This is the hardest-worked intermediate gear of a toy servo, the one that drives the output. It spins on a 1.2 mm steel pin. Measure heights from the top of the gear below it on that pin, which is 3.75 mm across its teeth there.

Both mates are acetal, with axes 7.0 mm from the pin and 20° teeth. A pinion of 12 teeth, module 0.3, shift 0.45, spanning -0.2 to 2.45, drives it at 2.83 to 1. It drives the output wheel of 26 teeth, module 0.4, shift 0.05, spanning 2.5 to 6.9, at 3.25 to 1. The case's roof is at 7.1 and its side walls are 5.9 mm from the pin.

When the motor stalls, the gear carries 63 N mm for seconds at a time. Normal running is a third of that, reversing, in grease. Quantity: 200,000 a year.

The upper teeth decide this gear. A ratio of 3.25 on 26 teeth leaves 8, and at stall they carry up to 63 N mm / 1.6 mm = 39 N, with friction not taken off. Over the output wheel's 4.4 mm width, with a form factor near 0.39, that is 39 / (4.4 × 0.4 × 0.39), about 57 MPa. I choose PA6-GF30 for its strength; it is also unlike the acetal on both sides.

A shift of 0.5 thickens those eight teeth and leaves 0.64 mm between their roots and the 1.24 mm bore. The wheel below has 34 teeth, is 10.8 mm across and 2.2 mm wide, which keeps it 0.25 mm under the output wheel.

The gear is 6.95 mm long in all, so the roof holds it down with 0.15 mm of play. A ground core pin forms the bore, because play here comes straight off the tooth contact. Three gates are sunk in the underside, clear of the face it runs on.

The part in build123d (millimetres):

```python
"""Third gear. Its underside is z = 0, 0.05 above the brief's datum.

CASE_H, CEILING, DECK_TOP and WHEEL_Z count from the case's base.
"""

import math
from build123d import *

CASE_H = 30
WALL = 1
LEAD_IN = 0.3
CEILING = CASE_H - WALL
DECK_TOP = 19.1
STAGES = [(0.3, 7, 0.55, 35, -0.01, 0.9), (0.3, 10, 0.45, 36, -0.1, 1.2), (0.3, 12, 0.45, 34, -0.1, 2.2), (0.4, 8, 0.5, 26, 0.05, 4.4)]
PRESSURE_ANGLE, BACKLASH = 20, 0.08  # the last in modules, for each gear
PINION_TOOTH, WHEEL_TOOTH = (0.8, 1.35), (1.1, 1.1)  # addendum and dedendum, in modules
WHEEL_GAP = 0.25
BORE_PLAY = 0.04
BORE_MOUTH = 0.15
WHEEL_Z = [DECK_TOP + WHEEL_GAP + sum(s[5] + WHEEL_GAP for s in STAGES[:k]) for k in range(4)]
GATES, GATE_R, GATE_WELL_D, GATE_WELL_DEEP = 3, 2.8, 1.3, 0.3  # each gear's gates are sunk, and lie outside its thrust face
PIN_D = 1.2
THRUST_PLAY = 0.1
STANDING = (Align.CENTER, Align.CENTER, Align.MIN)
UP = (0, 0, 1)


def polar(r, angle):
    return r * math.cos(angle), r * math.sin(angle)


def outline(points, plane, radius=0):
    with BuildSketch(plane) as sketch:
        Polygon(*points, align=None)
        if radius:
            fillet(sketch.vertices(), radius)
    return sketch.sketch


def bore(d, z0, z1, mouth=LEAD_IN):
    """A round hole from z0 to z1, with a lead-in of that size at z0."""
    way = math.copysign(1, z1 - z0)
    with BuildPart() as hole:
        revolve(outline([(0, z0), (d / 2 + mouth, z0), (d / 2, z0 + way * mouth), (d / 2, z1), (0, z1)], Plane.XZ), Axis.Z)
    return hole.part


def gear_outline(module, teeth, shift, addendum, dedendum, phase):
    """Involute teeth with round roots. Phase 0 puts a tooth on +x, 0.5 a gap."""
    alpha = math.radians(PRESSURE_ANGLE)
    pitch_r = module * teeth / 2
    base_r, tip_r, root_r = pitch_r * math.cos(alpha), pitch_r + module * (shift + addendum), pitch_r + module * (shift - dedendum)
    foot_r = root_r + 0.25 * module
    start_r = max(base_r, foot_r)

    def half_angle(r):
        roll = math.acos(min(base_r / r, 1))
        return (math.pi / 2 + 2 * shift * math.tan(alpha) - BACKLASH) / teeth + math.tan(alpha) - alpha - math.tan(roll) + roll

    flank = (start_r, (start_r + tip_r) / 2, tip_r)
    step = 2 * math.pi / teeth
    edges = []
    for k in range(teeth):
        middle = (k + phase) * step
        for side in (-1, 1):
            edges.append(Edge.make_three_point_arc(*(polar(r, middle + side * half_angle(r)) for r in flank)))
            if start_r > foot_r:
                edges.append(Edge.make_line(*(polar(r, middle + side * half_angle(r)) for r in (foot_r, start_r))))
        edges.append(Edge.make_three_point_arc(*(polar(tip_r, middle + side * half_angle(tip_r)) for side in (-1, 0, 1))))
        foot = half_angle(foot_r)
        edges.append(Edge.make_three_point_arc(polar(foot_r, middle + foot), polar(root_r, middle + step / 2), polar(foot_r, middle + step - foot)))
    return Face(Wire.combine(edges)[0])


def pinion_outline(stage):
    module, teeth, shift = STAGES[stage][:3]
    return gear_outline(module, teeth, shift, *PINION_TOOTH, teeth % 2 / 2)


def wheel_outline(stage):
    module, _, _, teeth, shift, _ = STAGES[stage]
    return gear_outline(module, teeth, shift, *WHEEL_TOOTH, 0.5)


stage = 2
top = CEILING - THRUST_PLAY
axle_d = PIN_D

height = top - WHEEL_Z[stage]
with BuildPart() as gear:
    extrude(wheel_outline(stage), amount=STAGES[stage][5], dir=UP)
    extrude(pinion_outline(stage + 1), amount=height, dir=UP)
    add(bore(axle_d + BORE_PLAY, 0, height, BORE_MOUTH), mode=Mode.SUBTRACT)
    with PolarLocations(GATE_R, GATES):
        Cylinder(GATE_WELL_D / 2, GATE_WELL_DEEP, align=STANDING, mode=Mode.SUBTRACT)

result = gear.part
```
